Design the part that holds a bearing's outer ring up in its housing, at the vertical hip axis of a walking robot. Heights are measured down from the bearing's underside.

- The outer ring is 41 mm across. It stands 0.1 mm below the housing's rim and must be pressed home.
- The housing is 55 mm across, with eight 3.4 mm holes on a 48 mm circle for M3 screws. The screw heads are 5.7 mm across.
- A neck 28.5 mm across turns through the middle, and so does the bearing's inner ring, 33 mm across at most near its rollers.
- A flange 41 mm across turns 3 mm below the bearing.
- The leg can tilt the bearing with 26 N m.
- Needed: four a year, for dry indoor use.

Only 3 mm lies between the bearing and the turning flange. A flat ring 2.5 mm thick leaves 0.5 mm to run in. Laser-cut aluminium sheet, 5052-H32, gives that thickness as bought, and tumbling takes off the burrs.

The bore is 35 mm. It overlaps the outer ring by 3 mm all round and stays clear of the inner ring and neck. The outside matches the housing at 55 mm. The screw heads start 21.1 mm from the axis, outside the flange's 20.5 mm, so they may hang below the ring.

The 26 N m tilt presses on the ring at a mean diameter of 38 mm, with at most 4 × 26 / (8 × 0.038) = 340 N for each screw. That acts 5 mm inside the screw circle, on about 15.4 mm of width between holes: 340 × 5 / (15.4 × 2.5² / 6) = 106 MPa. The sheet yields at about 190 MPa.

CAD program (CadQuery, mm):

```python
"""Yaw retainer. Clamps the outer ring in the housing, and the housing to the printed hip shell above it, whose threaded inserts take the screws"""

import math
import cadquery as cq

CLEAR = {2: 2.4, 2.5: 2.9, 3: 3.4, 4: 4.5, 5: 5.5}
OUTER_SHOULDER = 35
RETAINER_D = 55
RETAINER_T = 2.5
RETAINER_PCD = 48


def circle_of(diameter, count, start=0):
    turns = [math.radians(start + 360 * k / count) for k in range(count)]
    return [(diameter / 2 * math.cos(a), diameter / 2 * math.sin(a)) for a in turns]


RETAINER_HOLES = circle_of(RETAINER_PCD, 8, 22.5)


retainer = (
    cq.Workplane("XY")
    .circle(RETAINER_D / 2)
    .circle(OUTER_SHOULDER / 2)
    .pushPoints(RETAINER_HOLES)
    .circle(CLEAR[3] / 2)
    .extrude(RETAINER_T)
)

result = retainer
```
